In a gas valve, a stack of three domed metal foils is clamped at the rim by this ring-shaped piece, which also guides the pusher that works them. Measured from the top of the foils' flat rims, it stands in a Ø28.2 well that is 7.7 mm deep, and a union nut bears on it at 9.9 mm with 10 kN while turning. The foils are Ø28, flex inside Ø26.4 and rise up to 1 mm. The pusher has a Ø14 head, whose top stands at 3.06 mm when shut, and a Ø9.9 shank above; it must be stopped after 0.8 mm of lift. The space over the foils has to breathe into the well. Make 5,000 a year for -40 to 80 °C.

Everything that matters here is concentric, so the piece is turned from 304 bar, with land, stop and guide cut in one chucking.

A band of Ø28.1 x 1.6 mm centres it in the well. Its underside is a land from Ø26.4 to Ø27.8: 10 kN on 60 mm² gives about 170 MPa, to seal metal on metal. The land's inner edge is rounded R2, since the foils flex there, and a 15° cone gives their domes room.

The Ø15 recess is 3.86 mm deep, so its ceiling catches the head after 0.8 mm. Above it a Ø10 guide runs 6 mm to the top.

Over the band the outside narrows to Ø26.6. A Ø1.5 hole leads from the recess into this gap, so the space over the foils breathes, and gas that gets through all three can be found there with a leak tester. One cracked foil doesn't show, as the others still seal.

CAD program (CadQuery, mm):

```python
"""Bonnet."""

import cadquery as cq
from math import radians, sqrt, tan

EDGE = 0.3
PLAY = 0.1
LIFT = 0.8
VENT_D = 1.5
WELL_D, LEDGE_Z = 28.2, 29  # takes diaphragms and bonnet
SEAT_H = 2.2
SEAT_Z = 27.1
CROWN_D = 9.8
DISC_T = 0.1
DISCS = 3
LAND_D, CONE_D, CONE_R, BONNET_CONE, BONNET_BAND, BONNET_WAIST_D = 27.8, 25.9, 2, 15, 1.6, 26.6
RECESS_D, BONNET_VENT_Z = 15, 2.6
GUIDE_D = 10
HEAD_H = 3
BUTTON_R = 50
BASE_Z = 31.2
CEILING_Z = 8
CAP_D = 55


def slope(degrees):
    return tan(radians(degrees))


def sag(d):
    """How far the button's crown has risen at this diameter."""
    return BUTTON_R - sqrt(BUTTON_R**2 - d**2 / 4)


BONNET_Z = LEDGE_Z + DISCS * DISC_T
BUTTON_Z = SEAT_Z + SEAT_H + DISCS * DISC_T - sag(CROWN_D)
RECESS_H = BUTTON_Z + HEAD_H + LIFT - BONNET_Z
BONNET_H = BASE_Z + CEILING_Z - BONNET_Z
RECESS_Z = (CONE_D - RECESS_D) / 2 * slope(BONNET_CONE)

bonnet = (
    cq.Workplane("XY")
    .circle((WELL_D - PLAY) / 2)
    .extrude(BONNET_BAND)
    .faces("<Z")
    .edges()
    .chamfer((WELL_D - PLAY - LAND_D) / 2)  # leaves the land that seals the rim
    .faces(">Z")
    .workplane()
    .circle(BONNET_WAIST_D / 2)
    .extrude(BONNET_H - BONNET_BAND)
    .faces(">Z")
    .edges()
    .chamfer(EDGE)
)

# The recess's ceiling stops the button, and so sets the lift
recess = (
    cq.Workplane("XZ")
    .polyline([
        (0, 0),
        (CONE_D / 2, 0),
        (RECESS_D / 2, RECESS_Z),
        (RECESS_D / 2, RECESS_H),
        (0, RECESS_H),
    ])
    .close()
    .revolve(360, (0, 0, 0), (0, 1, 0))
)
bonnet = bonnet.cut(recess)
bonnet = bonnet.faces("<Z").edges(cq.selectors.RadiusNthSelector(0)).fillet(CONE_R)

bonnet = bonnet.faces(">Z").workplane().hole(GUIDE_D)
bonnet = (
    bonnet.faces("|Z")
    .faces(">Z[-2]")
    .edges(cq.selectors.RadiusNthSelector(0))
    .chamfer(EDGE)
)

# A hole from the axis out through the back
vent = cq.Workplane("XZ").center(0, BONNET_VENT_Z).circle(VENT_D / 2).extrude(-CAP_D)

result = bonnet.cut(vent)
```
